A bucket elevator for dry food is pulled by two C2052 chains, of 31.75 mm pitch with 19.05 mm rollers and 9.4 mm between the inner plates, and each runs without lubricant over one of these wheels, 24 pitches a turn at up to 23 rpm. The wheel sits on a hub's spigot, 49.9 mm across and 8 mm long, against a 58 mm shoulder, with its teeth at a set angle to the hub's keyway so that both chains run in step; an inductive sensor that faces one of the two wheels, 3 mm away and 68 mm from the axis, must get six pulses a turn. With 400 needed a year, each must stand 789 N of chain pull, in case one chain takes the whole load of a jam.

The wheel has to pull, to keep step with its twin and to show the sensor that it turns. It is laser-cut from 8 mm stainless 304; then the bore is milled to 50 mm, for 0.1 mm of play on the spigot, and the wheel is welded to its hub.

Teeth 8 mm thick leave 0.7 mm at each side between the chain's plates. Their tips are chamfered from both faces down to 3 mm, so that they find their way in when the chain runs slightly to one side.

Six 52 mm holes on a 136 mm circle pass the sensor and give its pulses. They also take out 0.8 kg. The spokes between them are still 16 mm wide: 789 N at 121.6 mm is 96 N m, which shears them with 96,000 / 59 / (6 x 16 x 8) = 2.1 MPa.

Three 6.6 mm holes take the pins of the welding jig, which lines the teeth up with the keyway.

The model, in CadQuery:

```python
"""Drive sprocket."""

from math import cos, pi, radians, sin, tan
import cadquery as cq

PITCH, ROLLER = 31.75, 19.05
SMALL = 24
SPROCKET_T = 8
TOOTH_CHAMFER, TOOTH_CHAMFER_ANGLE = 2.5, 30
DRIVE_SPIGOT = 50
WEB_HOLES, JIG_HOLES = (136, 52, 6), (190, 6.6, 3)  # circle, diameter, count


def polar(radius, angle):
    return cq.Vector(radius * cos(radians(angle)), radius * sin(radians(angle)))


def turned(p, angle):
    c, s = cos(radians(angle)), sin(radians(angle))
    return cq.Vector(p.x * c - p.y * s, p.x * s + p.y * c)


def pitch_radius(teeth, pitch=PITCH):
    return pitch / 2 / sin(pi / teeth)


def tooth_arcs(teeth, pitch, roller):
    """ISO 606 gaps, the first on the x axis: flank, seat, flank and tip for each tooth, as arcs through three points."""
    radius, seat, flank = pitch_radius(teeth, pitch), 0.505 * roller + 0.069 * roller ** (1 / 3), 0.12 * roller * (teeth + 2)
    half_seat, tip = 66 - 45 / teeth, radius + 0.55 * (pitch - roller)
    gap = cq.Vector(radius, 0)
    centre = gap + polar(seat + flank, 180 - half_seat)
    sweep = next(a / 10 for a in range(900) if (centre + polar(flank, a / 10 - half_seat)).Length >= tip)
    rising = [centre + polar(flank, sweep * share - half_seat) for share in (0, 0.5, 1)]
    falling = [cq.Vector(p.x, -p.y) for p in rising[::-1]]
    one = [falling, [falling[-1], gap - cq.Vector(seat, 0), rising[0]], rising,
           [rising[-1], polar(rising[-1].Length, 180 / teeth), turned(falling[0], 360 / teeth)]]
    return [[turned(p, 360 * k / teeth) for p in arc] for k in range(teeth) for arc in one]


def toothed(teeth, pitch, roller):
    arcs = tooth_arcs(teeth, pitch, roller)
    outline = cq.Workplane("XY").moveTo(arcs[0][0].x, arcs[0][0].y)
    for _, middle, end in arcs:
        outline = outline.threePointArc((middle.x, middle.y), (end.x, end.y))
    return outline.close()


def tip_radius(teeth):
    return tooth_arcs(teeth, PITCH, ROLLER)[-1][1].Length


def sprocket_blank(teeth, bore):
    return (
        toothed(teeth, PITCH, ROLLER)
        .moveTo(0, 0)
        .circle(bore / 2)
        .extrude(SPROCKET_T / 2, both=True)
    )


def tooth_chamfers(teeth):
    """What is cut from both sides of the tips, so that they find their way between the link plates."""
    slope, face = tan(radians(TOOTH_CHAMFER_ANGLE)), SPROCKET_T / 2
    start, end = tip_radius(teeth) - TOOTH_CHAMFER / slope, tip_radius(teeth) + 1
    return (
        cq.Workplane("XZ")
        .polyline([(start - 1, face + slope), (end, face - (end - start) * slope), (end, face + slope)])
        .close()
        .revolve(360, (0, 0, 0), (0, 1, 0))
        .mirror("XY", union=True)
    )


def drive_sprocket_blank(bore):
    blank = sprocket_blank(SMALL, bore)
    for (circle, d, count), start in ((WEB_HOLES, 180 / WEB_HOLES[2]), (JIG_HOLES, 0)):  # the jig's pins set the teeth in line with the keyway for welding
        blank = (
            blank.faces(">Z")
            .workplane(origin=(0, 0, 0))
            .polarArray(circle / 2, start, 360, count)
            .hole(d)
        )
    return blank


result = drive_sprocket_blank(DRIVE_SPIGOT).cut(tooth_chamfers(SMALL))
```
